In a robot's bin pusher this part joins a linear guide block, a ball nut and the fork above; from the middle of the block's top face, with x pointing backward, the block has M3 threads 4.5 mm deep at x = ±12.5, y = ±12.5, and a 12 mm screw runs along x at z = 23. The nut has a body 24 mm across and 24 mm long, a 10 mm flange that goes on from behind, and four M4 screws on a 32 mm circle at 30° to the vertical; the fork's saddle sits at z = 45 with M6 holes at x = 0, y = ±12.5, and a switch flag is fixed to the side face at y = -20 by M3 screws at x = ±5, z = 8. The fork pushes with 55 N as high as z = 163, everything must stay between x = -58 and x = 65, and 30 are needed a year.

The nut's axis must lie parallel to the guide, or the screw binds at one end of its travel. A single milled block of aluminium 6061-T6 fixes that relation in height and pitch; I anodise it afterwards. Seen from above it doesn't: the guide block's M3 screws have 0.2 mm of play all round in their 3.4 mm holes, 17.7 mm from the middle, so the carriage can sit 0.6° askew. Leave them loose until the nut's flange is screwed tight against the rear face, then run the carriage along the screw and tighten them, before the saddle covers them.

The block is 40 mm wide and 45 mm high, set by flag and saddle. Lengthwise it runs from x = -25 to 45. The extra length at the back holds the nut's 24.2 mm bore behind the guide block's screws, which would otherwise run into it. With its flange the nut ends at x = 55, inside the limit.

M3 screws through the full 45 mm would be long and awkward to drive, so 6.5 mm counterbores go down to z = 21.5. An M3 x 25 then enters the guide block by 3.5 mm, short of the bottom.

At z = 163 the push makes 55 x 118 = 6,500 N mm about the saddle's face. Two M6 threads, 14 mm deep, hold that easily.

The part in CadQuery (millimetres):

```python
"""Carriage."""

import math
import cadquery as cq

CLEAR = {3: 3.4, 4: 4.5, 5: 5.5, 6: 6.6, 8: 9}  # clearance holes, ISO 273
THREAD_DEPTH = {3: 8, 4: 12, 5: 12, 6: 14, 8: 16}  # blind threads
LEAD_IN = 0.5


def corners(dx, dy, centre=(0, 0)):
    return [(centre[0] + i * dx, centre[1] + j * dy) for i in (1, -1) for j in (1, -1)]


def span(size, middle=0):
    return middle - size / 2, middle + size / 2


def polar(r, *angles):
    return [(r * math.cos(math.radians(a)), r * math.sin(math.radians(a))) for a in angles]


P40 = 40
MEMBER_Z = 732
CROSS_Z = MEMBER_Z + P40
AXIS_FOOT = CROSS_Z + P40 / 2
BED = (40, 20)
BED_Z = AXIS_FOOT + BED[1]
TRACK_SEAT = (15.15, 1)  # milled groove for the 15 rail, whose screws are tightened as the carriage is run along the ball screw
TRACK_Z = BED_Z - TRACK_SEAT[1]
SCREW_Z = 850
BLOCK_H = 16
BLOCK_SEAT = 21.5
BLOCK_HOLES = corners(12.5, 12.5)
CARRIAGE_ENDS = (-25, 45)
CARRIAGE_H = 45
CARRIAGE_BOLT_Y = 12.5
NUT_D, NUT_L, NUT_SCREWS = 24, 24, polar(16, 60, 120, 240, 300)  # SFS1220 nut
FLAG_SCREW_Z = 8
FLAG_PITCH = 10

CARRIAGE_AXIS = SCREW_Z - TRACK_Z - BLOCK_H
CARRIAGE_BOLTS = [(0, CARRIAGE_BOLT_Y), (0, -CARRIAGE_BOLT_Y)]

front, rear = CARRIAGE_ENDS
result = (
    cq.Workplane("XY", origin=(front, 0, 0))
    .box(rear - front, BED[0], CARRIAGE_H, centered=(False, True, False))
    .faces(">X")
    .workplane(origin=(rear, 0, CARRIAGE_AXIS))
    .cboreHole(14, NUT_D + 0.2, NUT_L + 1)
    .faces(">X")
    .edges("%CIRCLE")
    .chamfer(LEAD_IN)
    .faces(">X")
    .workplane(origin=(rear, 0, CARRIAGE_AXIS))
    .pushPoints(NUT_SCREWS)
    .hole(4, THREAD_DEPTH[4])
    .faces(">Z")
    .workplane(origin=(0, 0, CARRIAGE_H))
    .pushPoints(BLOCK_HOLES)
    .cboreHole(CLEAR[3], 6.5, CARRIAGE_H - BLOCK_SEAT)
    .faces(">Z")
    .workplane(origin=(0, 0, CARRIAGE_H))
    .pushPoints(CARRIAGE_BOLTS)
    .hole(6, THREAD_DEPTH[6])
    .faces("<Y")
    .workplane(origin=(0, -BED[0] / 2, 0))
    .pushPoints([(x, FLAG_SCREW_Z) for x in span(FLAG_PITCH)])
    .hole(3, THREAD_DEPTH[3])
)
```
